The power button of an underwater robot is a sealed metal switch under a soft cover. The cover passes on the finger's push; it need not keep the water out. Heights are from the deck on which cover and switch sit.

- Deck: flat to a diameter of 28.6 mm.
- Switch: head 14 mm across. Its 9 mm plunger tops out at 4.15 mm, moves by 1.5 mm and needs 6 N.
- Retaining ring: it presses down at 2 mm height, between diameters of 19.6 and 25.2 mm. Its opening widens to 19.8 mm at 5.6 mm height, and its rim is at about 9 mm.
- Depth: down to 3 m, where the switch must not go off by itself.
- Sun, chlorine and sun cream.
- One per robot, 30,000 a year.

The depth is the trap here. At 3 m the water presses with 0.03 N/mm², and on a 19.2 mm button that makes 8.7 N, more than the switch's 6 N. An airtight cover would switch the robot by itself. So a groove 1.6 mm wide and 0.8 mm deep runs across the underside and lets water in. The bare plunger then feels only 0.03 × 64 = 1.9 N.

The cover is pressed from silicone, which stays soft in sun and chlorine. Its flange is 28.2 mm across and 2.3 mm thick; the ring closes to 2 mm and holds it by squeeze alone.

The button rises to 6 mm, below the ring's rim. Its side wall is about 1.5 mm thick and clears the switch's head by 1.2 mm. Inside, a stub about 7 mm across ends 0.05 mm above the plunger, so the push arrives at once and in the middle.

The model, in FreeCAD:

```python
"""Button boot. A silicone cover that passes the finger's push to the sealed switch; the ring squeezes its flange. Z counts from the pool's floor: the deck lies at 216."""

import math
import FreeCAD as App
import Part
from FreeCAD import Vector

BUTTON_R, BUTTON_TOP = 9.6, 221.7
DECK_Z = 216
PANEL_SEAL_FITTED = 0.65
PANEL_Z = DECK_Z + PANEL_SEAL_FITTED


def lean(height, draft):
    return abs(height) * math.tan(math.radians(draft))


def round_corner(before, corner, after, r):
    """An arc of radius r that rounds the corner between two straight lines."""
    a = (before - corner).normalize()
    b = (after - corner).normalize()
    middle = (a + b).normalize()
    half = a.getAngle(b) / 2
    reach = r / math.tan(half)
    return Part.Arc(corner + a * reach, corner + middle * (r / math.sin(half) - r), corner + b * reach).toShape()


def turned(*points):
    """A half section (radius, z) revolved about Z; its second point may have a radius for a round corner."""
    corners = [Vector(p[0], 0, p[1]) for p in points]
    arc = round_corner(corners[0], corners[1], corners[2], points[1][2])
    start, end = arc.Vertexes[0].Point, arc.Vertexes[-1].Point
    lines = Part.makePolygon([end] + corners[2:] + [corners[0], start])
    return Part.Face(Part.Wire([arc] + lines.Edges)).revolve(Vector(0, 0, 0), Vector(0, 0, 1), 360)


def rectangle(x, y, z):
    """A level rectangle about the middle, from its half sizes."""
    return Part.makePolygon([Vector(-x, -y, z), Vector(x, -y, z), Vector(x, y, z), Vector(-x, y, z), Vector(-x, -y, z)])


def block(x, y, z0, z1, draft):
    """A rectangle at z0, drawn to z1 and narrowing by the draft."""
    inset = lean(z1 - z0, draft)
    return Part.makeLoft([rectangle(x, y, z0), rectangle(x - inset, y - inset, z1)], True, True)


boot = turned((0, BUTTON_TOP + 0.3), (BUTTON_R, BUTTON_TOP, 0.8), (BUTTON_R + 0.1, DECK_Z + 2.3), (BUTTON_R + 4.5, DECK_Z + 2.3), (BUTTON_R + 4.5, DECK_Z), (BUTTON_R - 1.4, DECK_Z),
              (BUTTON_R - 1.5, BUTTON_TOP - 1.2), (3.5, BUTTON_TOP - 1.2), (3.2, PANEL_Z + 3.55), (0, PANEL_Z + 3.55))
boot = boot.cut(block(BUTTON_R + 6, 0.8, DECK_Z, DECK_Z + 0.8, draft=5))  # water gets under it, so that the depth doesn't press the button

result = boot
Part.show(result)
```
